A sprung safety flap in an instrument's deck has to rest exactly flush, and this part sets that height, once per instrument, 200 times a year. The flap's underside then lies 5.5 mm above the underside of a fixed 3 mm plate, which has a 7.5 mm hole here; above the hole the flap is 15 mm of solid aluminium. The flap's pivot is 27.5 mm further forward and 5.5 mm above the flap's underside, and the flap must be free to tip down by 4.3°. Springs press it up against the stop with about 7 N, and spilt buffer may get this far.

Flushness depends on one length, so the stop is a turned sleeve that can't be set wrongly. An M3 screw from below clamps it against the flap. Its stem is 5.5 mm long, and the head then catches the fixed plate's underside just as the flap is level.

As the flap tips, the stem sinks by about 2 mm and also moves forward by almost 1. The stem is therefore 5 mm in diameter, which leaves 1.25 all round in the 7.5 mm hole. The head is 10 across and 1.5 thick, wide enough to bear round the hole's edge. At 7 N strength doesn't matter, but corrosion does, so it is stainless 303, which also turns well. The bore is 3.2 for the screw, and a 0.3 chamfer keeps a burr from holding the stem off the flap.

The model, in FreeCAD:

```python
"""Flap stop."""

import FreeCAD as App
import Part
from FreeCAD import Vector

SHOULDER_Z = 137
FLAP_Z = 139.5
FLAP_STOP_HEAD_D = 10
SHOULDER_T = 3
SLEEVE_D = 5
SLEEVE_BORE = 3.2
GUARD_HEAD_T = 1.5
SIDE_TOP = SHOULDER_Z - SHOULDER_T


def turned(points):
    """A round piece from its half section (radius, z)."""
    outline = [Vector(r, 0, z) for r, z in points]
    section = Part.Face(Part.makePolygon(outline + outline[:1]))
    return section.revolve(Vector(0, 0, 0), Vector(0, 0, 1), 360)


def flap_stop_section():
    end = FLAP_Z - SIDE_TOP
    return [(SLEEVE_BORE / 2, -GUARD_HEAD_T), (FLAP_STOP_HEAD_D / 2, -GUARD_HEAD_T), (FLAP_STOP_HEAD_D / 2, 0), (SLEEVE_D / 2, 0),
            (SLEEVE_D / 2, end - 0.3), (SLEEVE_D / 2 - 0.3, end), (SLEEVE_BORE / 2, end)]


result = turned(flap_stop_section())
Part.show(result)
```
